The last turning part of a welding robot must offer a standard ISO 9409-1-50-4-M6 face: 63 mm outside, a 31.5 mm recess 6 deep, four M6 on a 50 mm circle and a 6 mm pin hole. Behind it is a reducer output of 60 mm diameter that stands 3 mm proud of its fixed case, with six M3 threads on a 40 mm circle and a hole for a 4 mm dowel at 26 mm radius, in line with one of the threads. A fixed 25 mm sleeve passes through the middle, and grease behind the part must not escape along it; a 25 × 33 × 4 shaft seal is available. A 3 mm key laid against the rim, opposite the dowel, sets the axis's zero. Loads are 34 N m about the axis and 180 N acting 80 mm ahead of the face. Make 300 a year.

I keep the flange short, since every millimetre lengthens the tool's lever. It is 10 mm from output face to tool face: 6 mm for the standard recess and 4 mm for the seal. The seal goes in from behind, into a 33 mm bore, and the smaller recess leaves a shoulder that holds it. Flange sealant on the output face keeps the grease out of the screw holes, which open into that joint.

A rim reaches 2 mm over the 60 mm output to centre on it, and clears the fixed case by 1 mm. Six M3 screws, with sunk heads, carry the torque by friction. At a friction of 0.15 each needs 34 / (0.02 × 6 × 0.15) = 1.9 kN for the torque and 180 / (6 × 0.15) = 0.2 kN for the side load. That load's moment at the output face, 180 × 0.09 = 16.2 N m, takes up to 16.2 / (3 × 0.02) = 270 N off one screw, so each needs 2.4 kN in all. The screws must be of class 12.9: tightened to 2 N m they give about 3.3 kN, where class 8.8 would give only about 2 kN. The dowel only clocks the flange. It is pressed into a blind reamed hole on the bench, so no press force reaches the reducer's bearing.

Steel suits the M6 threads, which tools wear, and the thin webs between the two rings of screws. C45 is turned from bar, drilled, tapped and blackened. The rear rim, 68 mm across, carries the notch for the zero key.

The part in CadQuery (millimetres):

```python
"""Tool flange. z runs along its axis toward the tool: the reducer's output face is at z = 96 and the tool face at z = 106."""

import cadquery as cq

CLEARANCE = 3.4  # ISO 273, M3
COUNTERBORE = (6, 3.5)  # diameter, depth that hides a cap screw's head
LEAD_IN = 0.5
PLAY = 0.04
NOTCH_W = 3

OUT_D, OUT_PCD, OUT_SCREWS = 60, 40, 6
DOWEL_RADIUS = 26
WAVE_DOWEL = 4
WAVE_DOWEL_SEAT = (WAVE_DOWEL - 0.03, 6.5)  # diameter, depth

HEAD_SEAL_D = 33  # shaft seal in the tool flange: it runs on the sleeve and holds back the grease behind the flange
J6_OUTPUT_X = 96
FLANGE_D, FLANGE_X = 68, 106
TOOL_D, TOOL_PCD, TOOL_PILOT, TOOL_SCREW, TOOL_PIN = 63, 50, (31.5, 6), 6, 6  # ISO 9409-1-50-4-M6

PILOT_FLOOR = FLANGE_X - TOOL_PILOT[1]
RIM_X = J6_OUTPUT_X - 2

rim_r = FLANGE_D / 2
tool_r = (TOOL_D - PLAY / 2) / 2
out_r = OUT_D / 2
seal_r = HEAD_SEAL_D / 2
pilot_r = TOOL_PILOT[0] / 2

# (radius, station) corners, up the outside and back down the bore
profile = [
    (rim_r - LEAD_IN, RIM_X),
    (rim_r, RIM_X + LEAD_IN),
    (rim_r, PILOT_FLOOR - LEAD_IN),
    (rim_r - LEAD_IN, PILOT_FLOOR),
    (tool_r, PILOT_FLOOR),
    (tool_r, FLANGE_X - LEAD_IN),
    (tool_r - LEAD_IN, FLANGE_X),
    (pilot_r + LEAD_IN, FLANGE_X),
    (pilot_r, FLANGE_X - LEAD_IN),
    (pilot_r, PILOT_FLOOR),
    (seal_r, PILOT_FLOOR),
    (seal_r, J6_OUTPUT_X + LEAD_IN),
    (seal_r + LEAD_IN, J6_OUTPUT_X),
    (out_r, J6_OUTPUT_X),
    (out_r, RIM_X + LEAD_IN),
    (out_r + LEAD_IN, RIM_X),
]

flange = cq.Workplane("XZ").polyline(profile).close().revolve(360, (0, 0, 0), (0, 1, 0))

# Screws to the reducer, tool threads and tool pin, all from the tool face
flange = (
    flange.faces(">Z").workplane(origin=(0, 0, 0))
    .polarArray(OUT_PCD / 2, 30, 360, OUT_SCREWS)
    .cboreHole(CLEARANCE, *COUNTERBORE)
    .faces(">Z").workplane(origin=(0, 0, 0))
    .polarArray(TOOL_PCD / 2, 45, 360, 4)
    .hole(TOOL_SCREW)
    .faces(">Z").workplane(origin=(0, 0, 0))
    .pushPoints([(TOOL_PCD / 2, 0)])
    .hole(TOOL_PIN)
)

# Blind dowel seat in the face on the reducer
dowel = (
    cq.Workplane("XY", origin=(0, DOWEL_RADIUS, J6_OUTPUT_X))
    .circle(WAVE_DOWEL_SEAT[0] / 2)
    .extrude(WAVE_DOWEL_SEAT[1])
)

# Zero notch in the rim, open to -y
notch_bottom = FLANGE_D / 2 - 2
notch = (
    cq.Workplane("XY", origin=(0, -(notch_bottom + 2 * NOTCH_W), RIM_X))
    .slot2D(4 * NOTCH_W, NOTCH_W, 90)
    .extrude(PILOT_FLOOR - RIM_X)
)

result = flange.cut(dowel).cut(notch)
```
